Something has to keep a light film leg from sliding inward along its crank pin. The pin is plain steel wire, 0.8 mm across, with no groove or shoulder, and stands out of a flat plastic crank arm. Measured from the arm's outer face, the leg's running space begins at 1.5 mm, so the stop fills the pin up to there.

The leg's holes are slots 1.6 × 1.3 mm, and the stop must not slip into them. A loose sleeve, 1.15 mm across with a 0.85 mm bore, also ends against it. The push along the pin is well under 0.5 N. The stop turns with the pin and should be soft on the film. It is fitted by hand before the leg goes on. Make 80 a year, for indoor use.

On a plain pin the stop has to hold by its own grip, so I use a rubber ring: a length of silicone sleeving, pushed on until it meets the crank arm. It is cut from stock and needs neither glue nor a groove.

The 0.6 mm bore stretches by a third over the 0.8 mm pin, and that is what holds it. The arm behind it takes any inward push in any case. At 1.8 mm outside it is larger than the slot in both directions, so it can't enter the leg. It also covers the end of the loose sleeve.

The length is 1.5 mm, from the arm's face to the start of the running space. If the leg drifts inward, its film meets soft silicone and not the crank.

The model, in CadQuery:

```python
"""Inner collar."""

import cadquery as cq

LEG_X = 32.7
ARM_X = 26.9
ARM_T = 2.3
COLLAR_D, COLLAR_BORE = 1.8, 0.6
COLLAR_GAP = 4.0
INNER_COLLAR_L = LEG_X - COLLAR_GAP / 2 - ARM_X - ARM_T

result = (
    cq.Workplane("XY")
    .circle(COLLAR_D / 2)
    .circle(COLLAR_BORE / 2)
    .extrude(INNER_COLLAR_L)
)
```
